A cast aluminium robot arm is screwed to its shoulder reducer with M14 socket screws in groups of three. Design what goes between the heads and the casting, for one group.

From the joint's axis, the three screws stand at 44 mm radius, at −32°, 0° and +32°. The heads are 21 mm across, the holes in the casting 15.5. Each screw pulls with 50 kN, so that friction carries the joint's peak of 1,029 N·m. The aluminium should see no more than about 120 MPa, or the screws lose their tension.

The machined face ends at 60 mm radius, and a boss takes up the middle to 12 mm. Oil mist reaches the place, and it is in plain sight. Each robot has two groups: 600 a year.

A bare head bears on 158 mm² and would press the casting with 50,000 / 158 = 317 MPa. Single washers don't solve it. The screws are 24.3 mm apart, so a washer can be at most 24 mm across, which still gives 190 MPa.

One plate under all three uses the metal between and beyond them too. It is an arc 29 mm wide on the 44 mm radius, with round ends. Less its holes it has about 1,520 mm², so the mean pressure is 150,000 / 1,520 = 99 MPa. Its outer edge is at 58.5 mm, inside the machined face.

It is 5 mm thick, in C45, which is harder than mild steel under the heads. The three holes are 15.5 mm, as in the casting, so the plate finds its place on the screws.

The outline and holes are laser-cut in one go. Tumbling takes off the burrs, which would dig into the aluminium, and paint keeps rust away. The plate is fitted bare, and painted over together with the heads once the screws are tight: paint between the clamped faces would creep, and the screws would lose their tension.

The model, in build123d:

```python
"""J2 pressure plate."""

from math import cos, hypot, radians, sin
from typing import NamedTuple
from build123d import *

STOCK = 3  # on machined faces of castings
PITCH = {3: 0.5, 4: 0.7, 5: 0.8, 6: 1, 8: 1.25, 10: 1.5, 12: 1, 14: 2, 16: 2, 25: 1.5, 32: 1.5}  # M12, M25 and M32 are the fine threads of fittings
CLEAR = {3: 3.4, 4: 4.5, 5: 5.5, 6: 6.6, 8: 9, 10: 11, 14: 15.5, 16: 17.5}
RUN_OUT = 3  # pitches of drilled hole under a blind thread
UP = (0, 0, 1)


class Seat(NamedTuple):
    """A round seat about a face's origin; one with a lead-in is a fit, H7."""
    face: Plane
    d: float
    depth: float
    lead: float = 0
    above: float = 0


class Flat(NamedTuple):
    """A machined face: all that stands over it within its outline is cut away."""
    face: Plane
    outline: Face
    above: float = 3 * STOCK


def polar(r, angle):
    return (r * cos(radians(angle)), r * sin(radians(angle)))


def ring(count, circle, first=0):
    return tuple(polar(circle / 2, first + 360 * k / count) for k in range(count))


def triples(circle, spread, middles=(0, 180)):
    """Groups of three, between the crankshafts of a cycloidal reducer."""
    return tuple(polar(circle / 2, middle + step * spread) for middle in middles for step in (-1, 0, 1))


def outline(points):
    """A flat face through points (u, v); a third number rounds that corner."""
    face = Face(Wire.make_polygon([p[:2] for p in points]))
    for u, v, r in (p for p in points if len(p) > 2):
        face = face.fillet_2d(r, [min(face.vertices(), key=lambda c: hypot(c.X - u, c.Y - v))])
    return face if face.normal_at().Z > 0 else -face


def disc(d, u=0, v=0):
    return Pos(u, v) * Face(Wire.make_circle(d / 2))


def turn(profile, face=Plane.XY, mode=Mode.ADD):
    """Revolves a profile of (radius, height) about a face's normal."""
    revolve(face.location * Plane.XZ.location * outline(profile), Axis(face.origin, face.z_dir), mode=mode)


def slab(shape, low, high, face=Plane.XY, taper=0, mode=Mode.ADD):
    """An outline extruded between two heights over a face."""
    extrude(face.offset(low) * shape, high - low, taper=taper, mode=mode)


def hole_profile(h):
    top, r = h.above + 0.01, h.d / 2
    if h.cone:
        mouth = [(h.cone / 2, top), (h.cone / 2, 0), (r, r - h.cone / 2)]
    elif h.sink[0]:
        mouth = [(h.sink[0] / 2, top), (h.sink[0] / 2, -h.sink[1]), (r, -h.sink[1])]
    else:
        mouth = [(r, top)]
    if h.kind == "tap":
        core, floor = r - PITCH[h.d] / 2, -h.depth - RUN_OUT * PITCH[h.d]
        return [(0, top), *mouth, (r, -h.depth), (core, -h.depth), (core, floor), (0, floor)]
    return [(0, top), *mouth, (r, -h.depth), (0, -h.depth - 0.3 * h.d * (h.kind == "blind"))]


def seat_profile(s):
    top, r = s.above + 0.01, s.d / 2
    mouth = [(r + s.lead, top), (r + s.lead, 0), (r, -s.lead)] if s.lead else [(r, top)]
    return [(0, top), *mouth, (r, -s.depth), (0, -s.depth)]


def machine(*features):
    """Cuts flats, seats and holes from the piece that is being built."""
    for f in features:
        if isinstance(f, Flat):
            slab(f.outline, 0, f.above, f.face, mode=Mode.SUBTRACT)
        elif isinstance(f, Seat):
            turn(seat_profile(f), f.face, Mode.SUBTRACT)
        else:
            tool = Solid.revolve(Plane.XZ * outline(hole_profile(f)), 360, Axis.Z)
            add([f.face.location * Pos(*spot) * tool for spot in f.spots], mode=Mode.SUBTRACT)


class Plate(NamedTuple):
    """A laser-cut piece, z = 0 to its thickness: outline, openings, and holes that are drilled after cutting."""
    outline: Face
    t: float
    openings: list
    drilled: list = []


def plate(sheet, *blind):
    with BuildPart() as p:
        slab(sheet.outline, 0, sheet.t)
        if sheet.openings:
            extrude(sheet.openings, sheet.t, dir=UP, mode=Mode.SUBTRACT)
        machine(*sheet.drilled, *blind)
    return p.part


def rounds(d, spots):
    return [disc(d, *spot) for spot in spots]


class Reducer(NamedTuple):
    """z = 0 is the face of the flange that lies on the housing; the output looks to +z."""
    flange: float
    flange_t: float
    pilot: float
    back: float  # how far the case reaches behind z = 0
    front: float  # and in front of it
    output: float
    output_z: float
    case_spots: tuple
    case_screw: int
    output_spots: tuple
    output_screw: int
    bore: float
    dowel: int  # clocks the link on the output
    dowel_spot: tuple


J2_REDUCER = Reducer(159, 20, 136, 25, 36, 118, 40, ring(16, 148, 11.25), 6, triples(88, 32), 14, 38, 8, polar(46, 55))  # size of an RV-42N
PRESSURE_T = 5


def pressure_plate(r, width):
    """Lies under three of a reducer's output screws, and spreads their load over the arm's aluminium."""
    spots = r.output_spots[:3]
    with BuildSketch() as s:
        SlotArc(Edge.make_three_point_arc(*spots), width)
    return Plate(s.face(), PRESSURE_T, rounds(CLEAR[r.output_screw], spots))


J2_PRESSURE_PLATE = pressure_plate(J2_REDUCER, 29)

result = plate(J2_PRESSURE_PLATE)
```
